Please design the toothed disc that drives a rover's track. Two run side by side on each of two shafts, so we need 40 a year.

The track has 9.2 mm pitch, with 3.4 mm plastic rollers in windows 2.8 mm wide. One turn should move it 115 to 125 mm. Links reach 2.75 mm outward from the roller centres, and teeth must not stand out beyond that. From the shaft's axis: the disc sits on an 8 mm spigot with a flat 3.2 mm from centre, and three M3 spacers on an 18 mm circle join it to its twin, one of them in line with the flat. Both discs' teeth must line up. Stall torque is 0.65 N·m for the pair. Expect soil in the teeth.

Thirteen teeth give 13 x 9.2 = 119.6 mm a turn; twelve or fourteen fall outside the range. The rollers then lie on a radius of 19.2 mm.

A toothed outline in thin sheet is a laser job. I use 2 mm 5052, which leaves 0.4 mm on each side in the window, tumbled and left bare. The tooth seats are 3.5 mm across for the 3.4 mm rollers, and the flanks open at 24° so that links leave freely. At 42.5 mm over the tips, the teeth stand 2 mm past the circle of the roller centres. But each tooth stands midway between two rollers, where the straight line between their centres is only 18.66 mm from the axis and the link's outside 21.41 mm. The tips, at 21.25 mm, stay 0.16 mm inside; at 43 mm over the tips they would stand out by 0.09 mm.

The bore is a D, 0.1 mm clear all round. It passes the torque, but sets the angle only roughly: each disc can turn about 2.5° either way on the spigot, which is 0.8 mm at the rollers. So line up the teeth before the spacer screws are tightened: lay two 3.5 mm drill shanks across both discs, in tooth seats on opposite sides, and press them home. Three slots of 12 x 7 mm lighten the disc and let soil out; about 3 mm of metal stays between them, the tooth roots and the screw holes.

CAD program (OpenSCAD, mm):

```openscad
// Sprocket disc.

$fn = 180;

CLEAR_M3 = 3.4;
LINK_PITCH = 9.2;
SHEET = 2;
SPROCKET_D = 42.5;  // keeps the tips inside the links
TEETH = 13;
SPROCKET_PCD = 18;
PITCH_R = LINK_PITCH / 2 / sin(180 / TEETH);
SEAT_D = 3.5;
FLANK_ANGLE = 24;
EYE_R = 11;
EYE_LENGTH = 12;
EYE_WIDTH = 7;
SPIGOT_D = 8;
SPIGOT_FLAT = 3.2;

function polar(r, angle, centre = [0, 0]) = centre + r * [cos(angle), sin(angle)];

module polar_array(r, count, start_angle = 0) {
    for (i = [0 : count - 1])
        rotate(start_angle + i * 360 / count)
            translate([r, 0])
                children();
}

module tooth_gap() {
    root = polar(SEAT_D / 2, 90 + FLANK_ANGLE);
    mouth = polar(2 * SEAT_D, FLANK_ANGLE, root);
    circle(d = SEAT_D);
    polygon([[root[0], -root[1]], [mouth[0], -mouth[1]], mouth, root]);
}

module eye() {
    hull()
        for (side = [-1, 1])
            translate([0, side * (EYE_LENGTH - EYE_WIDTH) / 2])
                circle(d = EYE_WIDTH);
}

module spigot_hole() {
    r = SPIGOT_D / 2 + 0.1;
    intersection() {
        circle(r);
        translate([SPIGOT_FLAT + 0.1 - 3 * r, -2 * r])
            square([3 * r, 4 * r]);
    }
}

linear_extrude(SHEET)
    difference() {
        circle(d = SPROCKET_D);
        polar_array(PITCH_R, TEETH) tooth_gap();
        polar_array(SPROCKET_PCD / 2, 3) circle(d = CLEAR_M3);
        polar_array(EYE_R, 3, start_angle = 60) eye();
        spigot_hole();
    }
```
